- Two adjoining walls of a square exhaust box that stands on a steel deck and gathers the air of a plasma etch system.
- Origin: the box's centre, on the deck. These walls have their outer faces at x = -380 and y = -380.
- The other two walls, outer faces at x = 380 and y = 380, join them at two upright corners. The wall at y = 380 runs out to x = -380.
- A lid with a 90 mm skirt fits over all four at z = 1145.
- Four ducts of 70 mm arrive at z = 690: two in each wall, 170 mm either side of its middle.
- Air with traces of chlorine and hydrogen bromide, under slight suction; no other load than lid and ducts.
- 60 a year.

Traces of chlorine would soon get under paint at a cut edge, so the walls are 304 stainless. The load is small: 1.9 mm sheet stands by itself once it has a corner.

Both walls are one sheet with a single fold, 1,145 high, at a 2 mm inside radius. That leaves only two upright seams to weld in the whole box, and an L-shaped piece goes through the press brake without trouble. A full square in one piece would close round the punch.

The wall at x = -380 stops 1.9 mm short of its far corner, so that the neighbouring wall's edge covers it and the seam is flush. The four 70 mm duct holes are laser cut with the blank. The top edge stays plain, because the lid's skirt goes over it.

CAD program (OpenSCAD, mm):

```openscad
// Plenum wall.

$fn = 96;

SHEET = 1.9;     // covers and cabinets
ALLOY_BEND = 2;  // inside radius in aluminium or stainless
PLENUM_HALF = 380;
PLENUM_H = 1145;
EXHAUST_D = 70;
EXHAUST_Z = 690;
INLET_X = 170;   // inlets on either side of the middle of a wall
eps = 0.1;

// Points on an arc about c, from angle a to angle b.
function arc(c, r, a, b, n = $fn / 4) =
    [for (i = [0 : n]) let (t = a + (b - a) * i / n) c + r * [cos(t), sin(t)]];

// Folded sheet, with its bend at the front left corner.
module bent(h, t, r) {
    c = [-h + t + r, -h + t + r];
    polygon(concat(
        [[h, -h], [h, -h + t]],
        arc(c, r, 270, 180),
        [[-h + t, h - t], [-h, h - t]],
        arc(c, r + t, 180, 270)
    ));
}

// Exhaust inlets through the front and left walls.
module plenum_inlets() {
    for (a = [0, -90], x = [INLET_X, -INLET_X])
        rotate([0, 0, a])
            translate([x, -PLENUM_HALF - eps, EXHAUST_Z])
                rotate([-90, 0, 0])
                    cylinder(d = EXHAUST_D, h = SHEET + 2 * eps);
}

difference() {
    linear_extrude(height = PLENUM_H)
        bent(PLENUM_HALF, SHEET, ALLOY_BEND);
    plenum_inlets();
}
```
